Between the motor and the greased gears of a wearable winch stands a wall that carries one rotor bearing and keeps the grease out of the motor. Measured from the end face of the 60 mm stator toward the gears, the winding reaches 4 mm at 53 mm diameter, the 15 x 24 x 5 mm sealed bearing begins at 7 mm, three radial M3 screws 120° apart lie at 10.5 mm, and turning screw heads begin at 15.7 mm. The wall fits a 60 H7 barrel and holds the stator endwise; a 2.5 mm pin, 1.5 mm from the stator and reaching 2 mm into the bore, clocks it, 90° counterclockwise from one screw as seen from the gears. The bearing locates the rotor against a 25 N spring that pushes it toward the gears. Mass counts, because the winch is worn; 1,500 are made a year.

The bearing seat must run true to the barrel, so the shield is turned from aluminium 6061-T6, with its pilot at 59.96 mm.

A 7 mm skirt stands on the stator's end face. Its 56 mm bore clears the winding by 1.5 mm all round. The web beyond it is 7 mm thick, which gives the radial M3 screws room at mid-thickness, with 7 mm of thread. It ends 14 mm from the stator, 1.7 mm short of the turning screw heads.

The bearing is pressed into a 23.99 mm seat, 5 mm deep. Behind it a 2 mm lip, bored to 21.5 mm, takes the spring's 25 N on the outer ring alone.

Six 12 mm pockets save weight. They are cut from the motor's side and stop 1.5 mm short of the gears' side, so the wall stays closed to grease. A notch 2.6 mm wide in the skirt takes the clocking pin.

The part in FreeCAD (millimetres):

```python
"""Gear shield. Its sealed bearing is pressed in and locates the rotor; together they close the gears' chamber, which takes 3 g of lithium EP2 grease."""

import math
import FreeCAD as App
import Part
from FreeCAD import Vector

BARREL_D = 64
BARREL_BORE = 60
BRAKE_ANGLE = 90
KEY_ANGLE, KEY_PIN_L, KEY_NOTCH = 180, 4, 3  # a pin in the barrel's wall clocks the shield: its angle there, its length, and the notch's depth
PILOT_FIT = 0.04
CHAMFER = 0.5
BEARING_PRESS = 0.01
RADIAL_ANGLES = (0, 120, 240)
ROTOR_BEARING = (15, 24, 5)                  # 6802
MOTOR_SHIELD_T = 7
SKIRT_L = 7
SKIRT_BORE = 56
MOTOR_LIP = 21.5
MOTOR_VENTS, GEAR_SHIELD_WEB = (20.5, 12), 1.5       # circle radius, diameter; on the gears' side they are blind, and keep the grease in
PIN_D = 2.5
PIN_PLAY = 0.1


def sind(a):
    return math.sin(math.radians(a))


def cosd(a):
    return math.cos(math.radians(a))


def polar(r, a):
    return (r * cosd(a), r * sind(a))


def section(profile):
    """A turned piece's half section (radius, z), to be revolved about Z."""
    points = [Vector(r, 0, z) for r, z in profile]
    return Part.Face(Part.makePolygon(points + points[:1]))


def radial_holes(d, depth, radius, z, angles):
    return [Part.makeCylinder(d / 2, depth, Vector(*polar(radius, a), z), Vector(*polar(-1, a), 0))
            for a in angles]


PILOT_R = (BARREL_BORE - PILOT_FIT) / 2
MOTOR_THREAD = 7
FIXED_SEAT = (ROTOR_BEARING[1] - BEARING_PRESS, ROTOR_BEARING[2])


def key_notch(angle):
    r = (PIN_D + PIN_PLAY) / 2
    x1, x2 = BARREL_D / 2 - KEY_PIN_L, BARREL_D / 2
    notch = Part.Wire([
        Part.LineSegment(Vector(x1, -r, 0), Vector(x2, -r, 0)).toShape(),
        Part.Arc(Vector(x2, -r, 0), Vector(x2 + r, 0, 0), Vector(x2, r, 0)).toShape(),
        Part.LineSegment(Vector(x2, r, 0), Vector(x1, r, 0)).toShape(),
        Part.Arc(Vector(x1, r, 0), Vector(x1 - r, 0, 0), Vector(x1, -r, 0)).toShape(),
    ])
    return Part.Face(notch).rotated(Vector(0, 0, 0), Vector(0, 0, 1), angle)


def rotor_shield(seat_d, depth):
    """Carries a rotor bearing; its skirt stands on the stator's stack. Z = 0 is its inner face."""
    seat, c = seat_d / 2, CHAMFER
    body = section([(SKIRT_BORE / 2, 0), (SKIRT_BORE / 2, -SKIRT_L), (PILOT_R - c, -SKIRT_L), (PILOT_R, c - SKIRT_L), (PILOT_R, MOTOR_SHIELD_T - c), (PILOT_R - c, MOTOR_SHIELD_T),
                    (MOTOR_LIP / 2, MOTOR_SHIELD_T), (MOTOR_LIP / 2, depth), (seat, depth), (seat, c), (seat + c, 0)]).revolve(Vector(0, 0, 0), Vector(0, 0, 1), 360)
    return body.cut(radial_holes(3, MOTOR_THREAD + 1, PILOT_R + 1, MOTOR_SHIELD_T / 2, RADIAL_ANGLES))


shield = rotor_shield(*FIXED_SEAT)
vents = [Part.makeCylinder(MOTOR_VENTS[1] / 2, MOTOR_SHIELD_T - GEAR_SHIELD_WEB, Vector(*polar(MOTOR_VENTS[0], 30 + 60 * i), 0))
         for i in range(6)]
shield = shield.cut(vents)
notch = key_notch(KEY_ANGLE - BRAKE_ANGLE).translated(Vector(0, 0, -SKIRT_L))
shield = shield.cut(notch.extrude(Vector(0, 0, KEY_NOTCH)))

result = shield
Part.show(result)
```
